On a street sweeper's frame, four short outriggers hold the side sills that carry the cover, and a fifth piece of the same reach holds the sensor mast. Each bridges 100 mm between two flat steel faces, at least one of them on a 30 mm square tube. Two of the outriggers also bear a 30 mm square post, centred 75 mm from the side plate. On each side of the frame, the wheel arch's roof, a 2 mm steel sheet, is welded flat against the underside of both outriggers. Allow 30 kg on each sill joint, with road shocks of 3 g, acting 115 mm from the plate. On one outrigger a cable clip with an M5 screw sits on top, 30 mm from the plate. The frame is powder-coated after it is joined. At 150 machines a year, 750 are needed.

The neighbours are 30 mm square tubes, so the same tube meets them flush: 30 × 30 × 2 in S235, sawn square to 100 mm and welded at both ends.

The load is 30 × 9.81 × 3 = 883 N. At the plate, 115 mm away, it makes 102 N m. The tube's section modulus is about 1,815 mm³, so the stress is 56 MPa, well under the yield of 235.

Welding shuts both ends, and the trapped air must get out during welding and in the coating oven. A 7 mm vent at mid-length in a side wall does that: it faces the front or the rear on every outrigger, where nothing covers it. It lies at half the tube's height, where bending hardly strains it.

A second 7 mm hole, 30 mm from the plate, is the size for an M5 blind rivet nut, so the outrigger with the clip is turned with this hole upward and needs no part of its own. On the other three it faces down and the wheel arch's roof covers it, so it couldn't serve as their vent. At this hole the modulus falls to about 1,520 mm³, but the lever is down to 85 mm, which gives 49 MPa.

CAD program (CadQuery, mm):

```python
"""Stub tube. Outrigger from a side plate to a sill, and the mast's arm."""

import cadquery as cq

HOOD_SCREW_Y = 405
PLATE_Y = 286
PLATE_T = 4
TUBE = 30
TUBE_WALL = 2
OUTER_Y = PLATE_Y + PLATE_T
RIVET_HOLE = 7
STUB_HOLE_AT = 30  # from the side plate; the frame's clip is screwed on here
VENT_HOLE = 7  # in a side wall, as the wheel arch's roof covers the underside


def box_section(width=TUBE):
    outer = cq.Sketch().rect(TUBE, width).vertices().fillet(2 * TUBE_WALL).reset()
    inner = cq.Sketch().rect(TUBE - 2 * TUBE_WALL, width - 2 * TUBE_WALL).vertices().fillet(TUBE_WALL).reset()
    return outer.face(inner, mode="s")


length = HOOD_SCREW_Y - TUBE / 2 - OUTER_Y

tube = cq.Workplane("XY").placeSketch(box_section()).extrude(length)

# faces up on the outrigger with the clip, and takes its rivet nut
rivet_hole = (
    cq.Workplane("YZ", origin=(-TUBE / 2, 0, STUB_HOLE_AT))
    .circle(RIVET_HOLE / 2)
    .extrude(1.5 * TUBE_WALL, both=True)
)

# vent
vent = (
    cq.Workplane("XZ", origin=(0, TUBE / 2, length / 2))
    .circle(VENT_HOLE / 2)
    .extrude(1.5 * TUBE_WALL, both=True)
)

result = tube.cut(rivet_hole).cut(vent)
```
